The lifting deck of a drone dock hangs on two of these, one along each side edge; the second is turned round by 180°. Datum: deck centre, on its underside. In mm, for the right side:

- Deck: 3 thick sheet that ends at x = 321, to be supported within x = 272 to 321 and held flush from above. Under this edge, hinge leaves begin at y = ±227.
- Two linear bearing blocks seat on the plane x = 361, centred at y = ±200, z = -150. Each has four M5 threads, 36 apart along y and 34 along z.
- A lead screw's nut block seats on the same plane, with M5 threads at y = 60 and 90, z = -86.
- With the deck down, an inductive sensor looks up at x = 360, y = -100. Its face is at z = -175.5, and it sees metal within 4 mm.

A hard landing on one side puts 270 N on one part, at about x = 305. Wet surroundings, and it should be light. 200 a year.

One bend joins the two faces that matter: a web against the bearings and nut, and a flange under the deck. I laser-cut it from 3 mm 5052, bend it once and powder coat it black.

The part is 452 mm long, enough for both bearing blocks. Its web reaches down to z = -174, so with the deck down its edge stops 1.5 mm above the sensor. The flange is 78 mm wide, with three pressed M4 nuts at x = 305 for countersunk screws.

Four windows, 65 × 70 mm, lighten the web. They leave whole metal behind the nut block and start above the bearings' screws. The rows between them are the weakest section: 192 mm of width, with a modulus of 288 mm³. A landing of 270 N on a 54.5 mm lever makes 14.7 N m, or 51 MPa. That is about a quarter of the alloy's yield.

The part in build123d (millimetres):

```python
"""Carrier. An angle under the deck's right edge; the left one is the same, turned round.
Here z = 0 is the ground under the dock, 477 mm below the underside of the raised deck; x and y count from the deck's centre."""

import math
from build123d import *

def sin(degrees):
    return math.sin(math.radians(degrees))


def tan(degrees):
    return math.tan(math.radians(degrees))


def grid(dx, dy, x=0, y=0):
    """The corners of a rectangle dx by dy about (x, y)."""
    return [(x + i * dx / 2, y + j * dy / 2) for i in (-1, 1) for j in (-1, 1)]


CLEAR = {3: 3.4, 4: 4.5, 5: 5.5, 6: 6.6, 10: 11}
CLINCH_HOLE = {4: 5.4, 5: 6.4}
WALL = 5
FOOT_H = 15
FLOOR_Z = FOOT_H + WALL
FRAME_H = 50
BASE_T = 5
BASE_Z = FLOOR_Z + FRAME_H
BASE_TOP = BASE_Z + BASE_T
DECK_Z = 480
DECK_T = 3
LIFT = 220
LIFT_X = 380
SHAFT_Y = 200
SCREW_Y = 75
COLLAR_H = 10
SLIDER_H = 19
SLIDER_L = 44
SLIDER_HOLES = grid(36, 34)
SHAFT_L = COLLAR_H + LIFT + SLIDER_L
SLIDER_Z = BASE_TOP + SHAFT_L - SLIDER_L / 2
CARRIER_X, CARRIER_T, CARRIER_L, CARRIER_FLANGE = LIFT_X - SLIDER_H, 3, 452, 78
CARRIER_LOW = SLIDER_Z - SLIDER_L / 2 - 2
CARRIER_SCREWS, CARRIER_WINDOWS = [(305, y) for y in (-200, 0, 200)], (-160, -75, 10, 160)
NUT_BLOCK = (40, 44, 16)
NUT_BLOCK_BOLTS = (-15, 15)
STAND = (44, 76, 76)
STAND_T = 3
CUT = Mode.SUBTRACT
X, Y, Z = Vector(1, 0, 0), Vector(0, 1, 0), Vector(0, 0, 1)


def rounds(rows, mode=Mode.ADD):
    """Cylinders, each given as (diameter, start, direction, length)."""
    add([Solid.make_cylinder(d / 2, length, Plane(start, z_dir=way)) for d, start, way, length in rows], mode=mode)


def pegs(d, points, z0, z1, mode=Mode.ADD):
    """Upright cylinders from z0 to z1."""
    rounds([(d, (x, y, min(z0, z1)), Z, abs(z1 - z0)) for x, y in points], mode)


def outline(points, plane=Plane.XY):
    """A face through points (x, y), or (x, y, radius) where the corner is round."""
    spots, corners, edges = [Vector(*p[:2]) for p in points], [], []
    for k, (spot, point) in enumerate(zip(spots, points)):
        back, on = (spots[k - 1] - spot).normalized(), (spots[(k + 1) % len(spots)] - spot).normalized()
        radius, half = sum(point[2:]), back.get_angle(on) / 2
        reach = radius / tan(half)
        corners.append((spot + back * reach, spot + (back + on).normalized() * (radius / sin(half) - radius), spot + on * reach) if radius else (spot,))
    for before, corner in zip(corners[-1:] + corners, corners):
        edges += [Edge.make_line(before[-1], corner[0])] if (corner[0] - before[-1]).length > 1e-6 else []
        edges += [Edge.make_three_point_arc(*corner)] if len(corner) > 1 else []
    face = Face(Wire(edges))
    return plane * (face if face.normal_at().Z > 0 else -face)


def fold(plane, a, b, t, angle, radius=None):
    """Bends a sheet that lies on the plane along its edge a to b (metal on the left; a positive angle folds up).
    Gives the plane of the new leg: x runs from b to a and y away from the bend."""
    radius = radius or t
    start, end = plane.from_local_coords(a), plane.from_local_coords(b)
    along, up = (start - end).normalized(), plane.z_dir
    axis = Axis(end + up * (t + radius if angle > 0 else -radius), along if angle > 0 else -along)
    add(Solid.revolve(Face(Wire.make_polygon([start, end, end + up * t, start + up * t])), abs(angle), axis))
    spin = Axis((0, 0, 0), axis.direction)
    return Plane(axis.position + (end - axis.position).rotate(spin, abs(angle)), along, up.rotate(spin, abs(angle)))


def leg(plane, points, t):
    extrude(outline(points, plane), t, dir=plane.z_dir)


LIFT_MOTOR_Z = BASE_TOP + STAND[2] - STAND_T
NUT_BLOCK_Z = LIFT_MOTOR_Z + LIFT + 15
CARRIER_BOLTS = [(y + dy, SLIDER_Z + dz) for y in (-SHAFT_Y, SHAFT_Y) for dy, dz in SLIDER_HOLES] + [(SCREW_Y + dy, NUT_BLOCK_Z + NUT_BLOCK[2] / 2) for dy in NUT_BLOCK_BOLTS]

t, top, half = CARRIER_T, DECK_Z - DECK_T, CARRIER_L / 2
web = Plane((CARRIER_X, 0, 0), -Y, -X)
with BuildPart() as carrier:
    leg(web, [(-half, CARRIER_LOW, 6), (half, CARRIER_LOW, 6), (half, top - 2 * t), (-half, top - 2 * t)], t)
    flange = fold(web, (half, top - 2 * t), (-half, top - 2 * t), t, 90)
    leg(flange, [(0, 0), (2 * half, 0), (2 * half, CARRIER_FLANGE - 2 * t, 6), (0, CARRIER_FLANGE - 2 * t, 6)], t)
    with BuildSketch(web):
        with Locations(*[(-y, top - 70) for y in CARRIER_WINDOWS]):
            RectangleRounded(65, 70, 15)
    extrude(amount=t, mode=CUT)
    rounds([(CLEAR[5], (CARRIER_X, y, z), -X, t) for y, z in CARRIER_BOLTS], CUT)
    pegs(CLINCH_HOLE[4], CARRIER_SCREWS, top - t, top, CUT)

result = carrier.part
```
